- Outer skin of a toy buggy's left rear side, from the door to the tail. It hides the body's plain side wall and the edge of the load bed.
- Datum: ground, midway between the axles; x left, y rear, z up (mm).
- Side wall behind it: x 37.6 at the deck's edge, z 161, leaning outward by 1° toward the bottom. It takes 2.2 mm screws at (y 58, z 148) and (y 84, z 148).
- The door's panel ends at y 48, about x 41, z 159 to 162.
- A cage tube runs just above it and comes down inside it at the rear, reaching out to x 37.5.
- The tyres stand far outside it, so it meets only light knocks and hands. Sun and rain.
- 50,000 a year. Screw heads should not stand out.

This is a show face with little load, so a 1.8 mm ABS skin is enough, and a simple two-plate mould makes it, pulled sideways.

It starts at y 48.3, a 0.3 mm gap behind the door's panel, and runs to 104.5. The top rises to z 175.5, above the deck, and so hides the bed's edge. Up there its inner face lies at x 37.6 or more, outside the cage tube. A crease near z 158 bulges the skin to x 42.2 and stiffens it.

That leaves a gap of about 2 mm to the side wall at the screws. Tightened across a gap, they would dent the skin. So each has a well, 6.6 mm across at the wall, which reaches in and rests there. The head sits down in it on a 1.4 mm floor, below the surface.

CAD program (CadQuery, mm):

```python
"""Left quarter panel."""

import math
import cadquery as cq

WALL, DRAFT = 1.8, 1.0
SMALL_CLEAR = 2.5
DECK_X = 37.6
DECK_Z = 161
QUARTER = [
    (48.3, 39.4, 174, 42, 158, 41.6, 146),
    (60, 39.4, 175, 42.2, 158, 41.4, 138),
    (75, 39.4, 175.5, 42.2, 158, 41.2, 135),
    (95, 39.6, 168.5, 41.8, 159, 40.4, 140),
    (104.5, 40, 163.6, 41.4, 160, 40.4, 152),
]
QUARTER_SCREWS = [(58, 148), (84, 148)]


def peg(d, at, a, b):
    """A round prism along x that widens from a toward b by the draft."""
    lean = (b - a) * math.tan(math.radians(DRAFT))
    cone = cq.Solid.makeCone(d / 2, d / 2 + lean, b - a, cq.Vector(a, *at), cq.Vector(1, 0, 0))
    return cq.Workplane(obj=cone)


def panel_skin(rows, outer=0, inner=WALL):
    """A side panel's skin through its rows, from outer to inner below their surface."""
    sections = []
    for y, *row in rows:
        line = list(zip(row[::2], row[1::2]))
        points = [(x - outer, y, z) for x, z in line] + [(x - inner, y, z) for x, z in reversed(line)]
        sections.append(cq.Wire.makePolygon([cq.Vector(*p) for p in points], close=True))
    return cq.Workplane(obj=cq.Solid.makeLoft(sections, True))


def skirt_face(z):
    return DECK_X + abs(z - DECK_Z) * math.tan(math.radians(DRAFT)) + 0.04


panel = panel_skin(QUARTER)
inside = panel_skin(QUARTER, 0.5, 15.5)
for y, z in QUARTER_SCREWS:
    panel = panel.union(peg(6.6, (y, z), skirt_face(z), 55).intersect(inside))
    panel = panel.cut(peg(4.6, (y, z), skirt_face(z) + 1.4, 55))

panel = panel.cut(
    cq.Workplane("YZ", origin=(30, 0, 0))
    .pushPoints(QUARTER_SCREWS)
    .circle(SMALL_CLEAR / 2)
    .extrude(25)
)

result = panel
```
